Each corner of our mowing robot has an upright steering drive that needs a weatherproof shell. Datum: the steering axis and the ground.

Inside, the gear case has a half-round nose of 58 mm radius and straight flanks; the motor reaches 58.6 mm to one side. The shell meets a flat body face 88 mm behind the axis. There the lid's lip stands out 2 mm, above height 677. A foot plate, whose underside is at 375, and a flat roof get welded in. The roof rises 6° toward the body from 674 at the nose. The wheel's cover, which turns below, reaches up to 367 when the spring is fully pressed.

Two rows of lights look out at 45° to either side of straight outward: a lamp in a seat of 36 x 82 mm at height 464, a sensor in one 29 mm across at 549, a headlamp in one 39 mm across at 615. In one of the two rows a blank plug, 38.2 mm across, takes the headlamp's place.

Branches brush along it. 120 a year.

The contents already have the right plan: a half round with straight flanks. I follow it with one strip of 1.5 mm 5052 aluminium, rolled to 62 mm outside radius. That leaves 1.9 mm beside the motor and 2.5 mm round the case, and branches find no edge. A drawn or moulded shell would need a tool that 120 a year hardly repay.

All six openings are laser-cut while the strip is flat, 1 to 2 mm wider than the seats behind them. Rolling then tilts their walls toward the axis, which uses up about a millimetre. Cut 40 mm wide, the two headlamp openings would end 38.8 mm wide at the inner face, 0.2 mm less than their seats, and the blank plug would have only 0.3 mm a side, which paint and a seat slightly out of place can fill. So these two are cut 41 mm wide in the flat, still 40 mm high; that leaves 39.7 mm at the inner face, and 0.8 mm a side round the plug.

The upper edge is cut to the roof's 6° slope. At the rear, each flank is notched 3 mm deep from height 676 up, which clears the lid's lip by 1 mm. The lower edge at 375 stays 8 mm above the wheel's cover at its highest.

CAD program (CadQuery, mm):

```python
"""Corner cover."""

from math import cos, radians, sin, sqrt, tan
import cadquery as cq


def polar(r, angle, centre=(0, 0)):
    return centre[0] + r * cos(radians(angle)), centre[1] + r * sin(radians(angle))


BODY_R = 400
BODY_Z1 = 690
LID_LIP = 13
AXIS_XY = 345
ARM_R = AXIS_XY * sqrt(2)
NOSE_R = 62
COVER_Z0 = 375
COVER_Z1 = 674
COVER_T = 1.5
ROOF_SLOPE = 6
COVER_BACK, COVER_INNER, LID_NOTCH = BODY_R - ARM_R, NOSE_R - COVER_T, (3, BODY_Z1 - LID_LIP - 1)
EYE_ANGLE = 45
LAMP_Z = 464
LAMP_SIZE = (36, 82)
SONAR_Z = 549
SONAR_D = 29
SPOT_Z = 615
SPOT_D = 39


def nosed(r, back):
    """The plan of an arm: a half round on the steering axis, straight back to u = back."""
    return (
        cq.Workplane("XY", origin=(0, 0, COVER_Z0))
        .moveTo(back, -r)
        .lineTo(0, -r)
        .threePointArc((r, 0), (0, r))
        .lineTo(back, r)
        .close()
    )


def facing(angle, r, z=0):
    """An upright plane that looks outward at that angle, r from the steering axis: x runs round, y up."""
    return cq.Plane(origin=(*polar(r, angle), z), xDir=(*polar(1, angle + 90), 0), normal=(*polar(1, angle), 0))


def roof_z(u):
    return COVER_Z1 + (NOSE_R - u) * tan(radians(ROOF_SLOPE))


middle = NOSE_R - COVER_T / 2


def rolled(width, r):
    """A width in the flat strip, once rolled, on a plane r from the steering axis."""
    return 2 * r * tan(width / 2 / middle)


def lamp_opening(r):
    return cq.Sketch().rect(rolled(LAMP_SIZE[0] + 1, r), LAMP_SIZE[1]).vertices().fillet(2)


def eye_openings(angle, near=54, far=64):
    """The three openings of one eye, cut in the flat strip and then rolled."""
    openings = [
        cq.Workplane(facing(angle, near, LAMP_Z))
        .placeSketch(lamp_opening(near), lamp_opening(far).moved(cq.Location((0, 0, far - near))))
        .loft()
    ]
    for z, width, height in ((SONAR_Z, SONAR_D + 1, SONAR_D + 1), (SPOT_Z, SPOT_D + 2, SPOT_D + 1)):  # rolling takes 1.3 off the headlamp's width
        openings.append(
            cq.Workplane(facing(angle, near, z))
            .ellipse(rolled(width, near) / 2, height / 2)
            .workplane(offset=far - near)
            .ellipse(rolled(width, far) / 2, height / 2)
            .loft()
        )
    return openings


roof = (
    cq.Workplane("XZ")
    .polyline([(u, roof_z(u) + rise) for u, rise in ((70, 0), (70, 30), (-95, 30), (-95, 0))])
    .close()
    .extrude(NOSE_R, both=True)
)
notch = cq.Workplane("XY", origin=(COVER_BACK, 0, LID_NOTCH[1])).box(
    2 * LID_NOTCH[0], 3 * NOSE_R, BODY_Z1 - LID_NOTCH[1], centered=(True, True, False)
)

cover = (
    nosed(NOSE_R, COVER_BACK)
    .extrude(BODY_Z1 - COVER_Z0)
    .cut(nosed(COVER_INNER, COVER_BACK - 1).extrude(BODY_Z1 - COVER_Z0))
    .cut(roof)
    .cut(notch)
)
for s in (-1, 1):  # rolling turns the walls of the openings toward the axis
    for opening in eye_openings(s * EYE_ANGLE):
        cover = cover.cut(opening)

result = cover
```
